- Inner face of a curved sandwich panel. Thirteen panels in a ring form one solar shell of a spinning satellite, and each takes 27.69 degrees.
- Outside it lies a 9 mm honeycomb core, whose inner radius is 1,039.5 mm. At both sides it laps onto 30 mm wide bars, each shared with the next panel, and at both ends onto the shell's rims. The satellite has two such shells; in the lower one the bottom rim lies inside the skin, bonded to the lowest 39 mm of its hollow face.
- The end rims leave 698 mm between them.
- From the left side, seen from outside, and the lower end: a fixing bush of 12 mm at 15.05 degrees and 474 mm, which must float 2 mm every way, and a cable bush for a 6 mm hole at 13.85 degrees and 400 mm.
- It must take up heat radiated by the equipment inside.
- Load: 266 N at the bush, a thirteenth of the lower shell's 32 kg under 11 g at the end of the apogee motor's burn. The 32 kg include its share of the heat shield below.
- 52 a year.

A sandwich face needs little thickness. The 266 N at the fixing, spread over a 16 mm hole in 0.5 mm sheet, gives 33 MPa, so 0.5 mm of 5052 is enough.

The blank is cut by laser with its holes and rolled to an inside radius of 1,039 mm, which puts its outer face on the core. It is 698 mm high and about 501 mm wide. Neighbouring skins stay 0.7 mm apart, so they never overlap, and each still covers nearly half of the shared bar for its bond.

The fixing hole is 16 mm, which gives the bush its 2 mm of float before it is potted. The cable hole is 6 mm. The hollow side is painted black to absorb the equipment's heat, but for its lowest 39 mm, where the bottom rim is bonded. All bonded faces stay bare.

The model, in CadQuery:

```python
"""Inner skin."""

import cadquery as cq

DECK_Z = 1525
DRUM_R = 1050
DRUM_Z = 1060
SHELL_H = 710
PANELS = 13
PANEL_ARC = 360 / PANELS
CELL_T = 1
BUSH_D = 12
BUSH_FLOAT = 2
SHELL_SKIN, SHELL_CORE = 0.5, 9
SHELL_R = DRUM_R - CELL_T - 2 * SHELL_SKIN - SHELL_CORE  # inside
RIM_T = 6
PANEL_H = SHELL_H - 2 * RIM_T
FIXING_AZ, FIXING_Z = PANEL_ARC / 2 + 1.2, DECK_Z + 15  # where the solar cells outside leave a patch free
LEAD_HOLE_D = 6
LEAD_HOLE_Z = 400


def shell_layer(r, t, side=0.02):
    """One layer of a panel, short of its sides by so much. The upper shell takes the same panels upside down, and leaves the larger hole empty."""
    layer = (
        cq.Workplane("XZ")
        .moveTo(r, 0)
        .lineTo(r + t, 0)
        .lineTo(r + t, PANEL_H)
        .lineTo(r, PANEL_H)
        .close()
        .revolve(PANEL_ARC - 2 * side, (0, 0), (0, 1))
        .rotate((0, 0, 0), (0, 0, 1), side)
    )
    holes = [(FIXING_AZ, FIXING_Z - DRUM_Z - RIM_T, BUSH_D + 2 * BUSH_FLOAT), (PANEL_ARC / 2, LEAD_HOLE_Z, LEAD_HOLE_D)]
    for az, z, d in holes:
        drill = cq.Workplane("YZ", origin=(r - 3, 0, z)).circle(d / 2).extrude(t + 4)
        layer = layer.cut(drill.rotate((0, 0, 0), (0, 0, 1), az))
    return layer


result = shell_layer(SHELL_R, SHELL_SKIN)
```
